This is the central frame of a six-rotor spraying drone. Measured from its centre, at the height of the arms' axes, it holds six eight-sided aluminium arm tubes (40 mm across flats with 8 mm corners, ends milled to 39.6 mm on four flats and tapped M3 at 82, 106, 130 and 154 mm out, from below and above in turn) at 30, 90, 150, 210, 270 and 330 degrees, which may reach in to 70 mm and each lift up to 135 N at 822 mm; four leg seats bolt on 28 mm below, each by M4 screws on a 36 mm square about (±65, ±108.4), and bring 70 N and 33 N m in a hard landing. A 122 mm hexagonal circuit board hangs in a cover under the middle, with an electronics plate 28 mm above the axes, both on M3 screws at (±43, ±74.5); a lower shell takes M3 screws at (±45, ±147), and a canopy closes round the sides, on a foam seal on the rim and with four M3 screws, 8 mm above the axes and 8 mm beside the middles of the faces at 60, 120, 240 and 300 degrees, toward the ends. A camera at the nose (-x) and a lamp at the tail stick on the end faces; their leads, and those of a satellite antenna on the front right arm, pass in under the seal. Spray and wash water get in, 2,000 are needed a year, and the tooling must stay simple.

Six arms, four legs and the electronics meet here, so one ribbed moulding in PA6-GF30 replaces a bolted frame. It is about 339 x 332 x 56 mm, with 1.7 mm ribs, 3 mm floors and a 4 mm rim.

Closed sockets would need six slides. Each socket is instead four 24 mm bands, from 70 to 166 mm out, that lie under and over the tube in turn. The mould's two halves pass each other there at 3 degrees, and the tool simply opens; only the canopy's four holes, in the sides, are drilled afterwards. Each band takes one screw.

Lift presses the tube up on the outermost band and down on the innermost, 72 mm apart: 135 x 740 / 72 = 1.4 kN, or about 5 MPa on the flats. The seats' corners are rounded at 4 mm, so their flats reach 7.1 mm from the middle, and the tube's milled flats, which reach 6.7 mm, bear over their whole width. With the tube's own 8 mm the seats' flats would end at 5.4 mm; the tube would stand on its edges, and overlap the corners by 0.01 mm where 0.1 mm of play is meant.

The hexagonal well is 132 mm across flats and open right through. Beside it, the leg sectors have their floor at the bottom, for the seats' inserts, and the two end sectors have theirs on top, as pads for modules. The leg sectors would hold water, so each of their cells has a 3 mm drain hole. The 24 pockets on top of the bands that lie over the tubes would hold about 2.5 ml each, 60 ml in all, so each has a 3 mm drain too, 19 mm beside the arm's axis. A hole that ended in the socket would be all but shut by the tube, 0.25 mm below it. The drain therefore runs on as a groove down the socket's side, 1 mm clear of the tube, to the open underside; it widens downward, and the mould's lower half forms it.

The part in build123d (millimetres):

```python
"""Body. One moulding. Its sockets are half bands in turn, in place of six slanted slides"""

import math
from build123d import *

ARMS = range(1, 7)  # 1 is the front right arm; they count anticlockwise, and odd rotors turn anticlockwise
FIRST_ARM = 150
ARM_Z = 475
DRAFT = 0.6
SHELL_WALL = 2.2
SHELL_DRAFT = 2
SHELL_STEP_R, SHELL_STEP_HALF = 165, 57
CANOPY_SCREW_Z = 8
CANOPY_SCREW_ASIDE = 8
BODY_H = 28
BODY_FACE = 166
BODY_WALL, BODY_RIM = 3, 4
FACET_R = SHELL_STEP_R * math.cos(math.radians(30)) + SHELL_STEP_HALF / 2
BODY_FACET = FACET_R - SHELL_WALL
RIB = 1.7
WELL = 66
SOCKET_FLOOR, SOCKET_HALF, CABLE_WAY = 70, 23.5, 30
BANDS, BAND, SHUT_OFF = range(4), 24, 3  # a socket's bands lie under and over its tube in turn; the mould's cores meet at that angle
SECTOR_RIBS = (110, 140)
LEG_SECTORS, END_SECTORS = (60, 120, 240, 300), (0, 180)
ROOT_SCREWS = [(SOCKET_FLOOR + (n + 0.5) * BAND, 1 if n % 2 else -1) for n in BANDS]  # one in each band: its radius, and from above or below
WEEPS, WEEP_D = [(101, 22), (124, 38), (151, 24)], 3  # in the floor of each cell of a leg's sector
POCKET_WEEP = 19  # beside the arm's axis, so that the drain passes the tube's side
PAD_X = BODY_FACET + 0.5
SHELL_SCREWS = [(sx * 45, sy * 147) for sx in (-1, 1) for sy in (-1, 1)]
COVER_SCREW_R = 86
INNER_AF = 40
SEAT_AF, SEAT_CORNER = 39.8, 4  # a smaller corner than the tube's 8, so that its milled flats bear over their whole width
SEAT_DIAGONAL = 40.5
LEG_X = 65
LEG_LEAN = 20.5
SKID_Y = 268
SKID_Z = 20
LEG_TAN = math.tan(math.radians(LEG_LEAN))
LEG_TOP_Y = SKID_Y - (ARM_Z - BODY_H - SKID_Z) * LEG_TAN
SEAT_PITCH = 18
PUCK_LEAD = -35
CUT = Mode.SUBTRACT
UP = (Align.CENTER, Align.CENTER, Align.MIN)
X = Vector(1, 0, 0)
Z = Vector(0, 0, 1)


def polar(r, angle, aside=0):
    a = math.radians(angle)
    return r * math.cos(a) - aside * math.sin(a), r * math.sin(a) + aside * math.cos(a)


def at_height(points, z):
    return [(x, y, z) for x, y in points]


def widened(d, depth, draft=DRAFT):
    return d + 2 * depth * math.tan(math.radians(draft))


def inset(points, by):
    """The corners of an anticlockwise outline whose sides are moved inward."""
    moved = []
    for a, b, c in zip(points[-1:] + points[:-1], points, points[1:] + points[:1]):
        m, n = (Z.cross(Vector(q) - Vector(p)).normalized() for p, q in ((a, b), (b, c)))
        corner = Vector(b) + (m + n) * (by / (1 + m.dot(n)))
        moved.append((corner.X, corner.Y))
    return moved


def outline(points, plane=Plane.XY, radius=0):
    clockwise = sum(a[0] * b[1] - a[1] * b[0] for a, b in zip(points, points[1:] + points[:1])) < 0
    with BuildSketch(plane) as flat:
        Polygon(*(points[::-1] if clockwise else points), align=None)
        if radius:
            fillet(flat.vertices(), radius)
    return flat.sketch


def octagon(across, plane, radius=0):
    return outline([polar(across / 2 / math.cos(math.pi / 8), 22.5 + 45 * k) for k in range(8)], plane, radius)


def hexagon(half):
    return [polar(half / math.cos(math.pi / 6), 60 * k) for k in range(6)]


def rectangle(x0, x1, y0, y1):
    return [(x0, y0), (x1, y0), (x1, y1), (x0, y1)]


def downward(z):
    """A sketch plane that looks down; its y is the piece's -y."""
    return Plane((0, 0, z), x_dir=X, z_dir=-Z)


def rods(spots, along, length, d, d_end=None, mode=Mode.ADD):
    """Bosses, pins or holes: cylinders or cones that start at the spots."""
    with Locations(*[Plane(at, z_dir=along) for at in spots]):
        if d_end is None:
            Cylinder(d / 2, length, align=UP, mode=mode)
        else:
            Cone(d / 2, d_end / 2, length, align=UP, mode=mode)


def bosses(spots, along, length, d, draft=1):
    rods(spots, along, length, d, widened(d, -length, draft))


def holes(spots, along, length, d):
    rods(spots, along, length, d, mode=CUT)


BODY_CORNER = 2 * (BODY_FACET - BODY_FACE * math.cos(math.radians(30)))
BODY_PLAN = [polar(BODY_FACE, a, s * BODY_CORNER) for a in range(30, 360, 60) for s in (-1, 1)]
COVER_SCREWS = [polar(COVER_SCREW_R, a) for a in LEG_SECTORS]  # four columns: the well cover below, the electronics plate above
LEGS = [(sx * LEG_X, sy) for sy in (-1, 1) for sx in (-1, 1)]
SEAT_SCREWS = [(sx * SEAT_PITCH, sy * SEAT_PITCH) for sx in (-1, 1) for sy in (-1, 1)]
LEG_SCREWS = [(x + u, side * LEG_TOP_Y + v) for x, side in LEGS for u, v in SEAT_SCREWS]
CANOPY_SCREWS = [Rot(0, 0, a) * Pos(FACET_R, CANOPY_SCREW_ASIDE * (1 if a % 180 > 90 else -1)) * Rot(0, -SHELL_DRAFT, 0) * Pos(0, 0, CANOPY_SCREW_Z) * Rot(0, 90, 0) for a in LEG_SECTORS]


def cells(plane, angles):
    """The pockets between the ribs of the body's sectors."""
    with BuildSketch() as one:
        add(outline([(2 * SOCKET_HALF, 0), polar(200, -30, SOCKET_HALF), polar(200, 30, -SOCKET_HALF)]))
        add(outline(inset(BODY_PLAN, BODY_RIM)), mode=Mode.INTERSECT)
        add(outline(hexagon(WELL + BODY_WALL)), mode=CUT)
        Rectangle(400, RIB, mode=CUT)
        with Locations(*[(r, 0) for r in SECTOR_RIBS]):
            Rectangle(RIB, 200, mode=CUT)
    return [plane * Rot(0, 0, a) * face for a in angles for face in one.faces()]


def trough(plane, half, radius=0):
    """A section of the room for an inner tube, open upward; its slanted faces stand clear."""
    flat, top = (half + (SEAT_DIAGONAL - SEAT_AF) / 2) * math.sqrt(2) - half, BODY_H + 4
    side = [(flat, -half), (half, -flat), (widened(2 * half, top + flat) / 2, top)]
    with BuildSketch(plane) as section:
        Polygon(*side, *[(-y, z) for y, z in side[::-1]], align=None)
        if radius:
            fillet(section.vertices().sort_by(Axis.Y)[:4], radius)
    return section.sketch


def socket_window(n):
    """The room for the tube in one band of a socket, with a lead-in; it is open on the side where that band has no wall."""
    inner, outer = SOCKET_FLOOR + n * BAND, SOCKET_FLOOR + (n + 1) * BAND
    lean = lambda z, angle=SHUT_OFF: z * math.tan(math.radians(angle))
    back = lambda z: (inner - (lean(z) if n else lean(z + INNER_AF / 2, DRAFT)), z)
    front = lambda z: (outer + lean(z) + (2 if n == BANDS[-1] else 0), z)
    with BuildPart() as window:
        extrude(trough(Plane.YZ.offset(inner - 3), SEAT_AF / 2, SEAT_CORNER), BAND + 8)
        extrude(trough(Plane.YZ.offset(outer - 3.5), SEAT_AF / 2 - 1), 7.5, taper=-30)
        extrude(outline([back(-BODY_H), front(-BODY_H), front(BODY_H + 1), back(BODY_H + 1)], Plane.XZ), INNER_AF, both=True, mode=Mode.INTERSECT)
        if n % 2:
            mirror(about=Plane.XY, mode=Mode.REPLACE)
    return window.part


def socket_pockets(n):
    """Behind the wall of one band: two pockets, and the seat of its screw."""
    r, way = ROOT_SCREWS[n]
    rib = RIB + BODY_H * math.tan(math.radians(SHUT_OFF))
    inner, outer = r - BAND / 2 + rib if n else WELL + BODY_WALL, r + BAND / 2 - (BODY_RIM if n == BANDS[-1] else rib)
    with BuildPart() as pockets:
        with BuildSketch(Plane((0, 0, way * BODY_H), x_dir=X, z_dir=Z * -way)):
            add(outline(rectangle(inner, outer, 2.4 - SOCKET_HALF, SOCKET_HALF - 2.4)))
            Rectangle(400, RIB, mode=CUT)
            with Locations((r, 0)):
                Circle(5.5, mode=CUT)
        extrude(amount=BODY_H - 8, taper=DRAFT)
        rods([(r, 0, way * SOCKET_HALF)], Z * way, BODY_H - SOCKET_HALF, 7, 7.2)
        extrude(octagon(2 * SOCKET_HALF, Plane.YZ), BODY_FACE, mode=CUT)
        rods([(r, 0, 0)], Z * way, SOCKET_HALF, 3.4)
        if way > 0:  # pockets that open upward drain past the tube, to the underside
            rods([(r, s * POCKET_WEEP, SOCKET_HALF) for s in (-1, 1)], -Z, 2 * BODY_H, WEEP_D, widened(WEEP_D, 2 * BODY_H, 1))
    return pockets.part


def cable_notch():
    """From the well into a socket."""
    r = CABLE_WAY / 2
    with BuildPart() as notch:
        rods([(WELL - 2, 0, 0)], X, SOCKET_FLOOR - WELL + 3, CABLE_WAY)
        extrude(outline([(-r, 0), (r, 0), (r + 0.5, BODY_H), (-r - 0.5, BODY_H)], Plane.YZ.offset(WELL - 2)), SOCKET_FLOOR - WELL + 3)
    return notch.part


def socket_room():
    """All that is hollow in one socket."""
    with BuildPart() as room:
        add([cable_notch(), *map(socket_window, BANDS), *map(socket_pockets, BANDS)])
    return room.part


moulded = False

socket = socket_room()
with BuildPart() as body:
    extrude(outline(BODY_PLAN), BODY_H, taper=SHELL_DRAFT)
    extrude(outline(hexagon(WELL), downward(BODY_H)), BODY_H, taper=1, mode=CUT)
    mirror(about=Plane.XY)
    deep = 2 * BODY_H - BODY_WALL
    extrude(cells(downward(BODY_H), LEG_SECTORS), deep, taper=DRAFT, mode=CUT)  # floors for the leg seats
    extrude(cells(Plane.XY.offset(-BODY_H), END_SECTORS), deep, taper=DRAFT, mode=CUT)  # pads for the electronics
    bosses(at_height(COVER_SCREWS, 2 - BODY_H), Z, 2 * BODY_H - 2, 8.6, DRAFT)
    for way in (1, -1):
        holes(at_height(COVER_SCREWS, way * BODY_H), Z * -way, 6.5, 4)
        rods(at_height(COVER_SCREWS, way * BODY_H), Z * -way, BODY_H - 1, 3.9, 3.3, CUT)
    bosses(at_height(LEG_SCREWS, 2 - BODY_H), Z, 9, 10)
    holes(at_height(LEG_SCREWS, -BODY_H), Z, 8.5, 5)
    bosses(at_height(SHELL_SCREWS, 2 - BODY_H), Z, 7, 8.6)
    holes(at_height(SHELL_SCREWS, -BODY_H), Z, 6.5, 4)
    holes(at_height([polar(r, a, s * aside) for a in LEG_SECTORS for r, aside in WEEPS for s in (-1, 1)], -BODY_H), Z, BODY_WALL, WEEP_D)
    with Locations((PAD_X - 1, 0), (1 - PAD_X, 0)):
        Box(2, 24, 18)  # for camera and lamp
    with Locations((BODY_FACET - 7, 0, BODY_H), (7 - BODY_FACET, 0, BODY_H)):
        Box(14, 4.2, 3.6, mode=CUT)  # their leads pass under the seal
    with Locations(Rot(0, 0, FIRST_ARM) * Pos(BODY_FACE - 2, PUCK_LEAD, BODY_H)):
        Box(8, 6.4, 6, mode=CUT)  # and so do the satellite antenna's
    if not moulded:  # drilled after moulding, for the canopy's inserts
        with Locations(*[at * Pos(0, 0, -SHELL_WALL - 3) for at in CANOPY_SCREWS]):
            Cylinder(2, 8, mode=CUT)
    with PolarLocations(0, len(ARMS), FIRST_ARM):
        add(socket, mode=CUT)

result = body.part
```
